- Two steel guide pins run through an optical ferrule; this part stops them sliding out either way.
- Datum: ferrule axis, and the back face of its flange (7 x 3 mm).
- Pins 0.7 mm in diameter at ±2.3 mm. Right behind the flange each has a neck of 0.4 mm diameter, 0.23 mm long.
- A fibre boot, 3 x 1.2 mm, stands out of the flange's middle and is already in place, with its fibres attached.
- The part goes on from above, after the pins.
- A support behind presses it against the flange, outside ±2.8 mm. It passes on up to 11.8 N.
- 100,000 a year, 0 to 70 °C.

The fibres are already attached, so a closed plate can't be threaded on. The keeper is a comb open downward, with three slots: one over the boot and one over each pin's neck.

It is blanked from 304 stainless strip, 0.2 thick, which leaves 0.03 of play in the 0.23 necks. The pin slots are 0.46 wide: 0.03 clear of the neck on each side, but far too narrow for the 0.7 pin, which is held by both shoulders.

The outline is the flange's own 7 x 3, so nothing stands out. The outer legs run from 2.53 to 3.5 off the axis and lie flat between flange and support, so the 11.8 N only squeezes them. Above the boot a web 0.85 high joins the legs. All corners are rounded by 0.15 for the punch.

The model, in CadQuery:

```python
"""Pin keeper."""

import cadquery as cq

MT_FLANGE = (2, 7, 3)
MT_BOOT = (1.2, 3, 1.2)
PIN_PITCH = 4.6
PIN_NECK = 0.4
KEEPER_T = 0.2
KEEPER_R = 0.15


def keeper_outline():
    """A comb that drops over the boot and into the necks of the pins."""
    w, h, slot, boot = MT_FLANGE[1] / 2, MT_FLANGE[2] / 2, PIN_NECK / 2 + 0.03, MT_BOOT[1] / 2 + 0.05
    side = [(w, h), (w, -h), (PIN_PITCH / 2 + slot, -h), (PIN_PITCH / 2 + slot, slot), (PIN_PITCH / 2 - slot, slot), (PIN_PITCH / 2 - slot, -h),
            (boot, -h), (boot, MT_BOOT[2] / 2 + 0.05)]
    return side[::-1] + [(-x, y) for x, y in side]


keeper = (
    cq.Workplane("XY")
    .polyline(keeper_outline())
    .close()
    .extrude(KEEPER_T)
    .edges("|Z")
    .fillet(KEEPER_R)
)

result = keeper
```
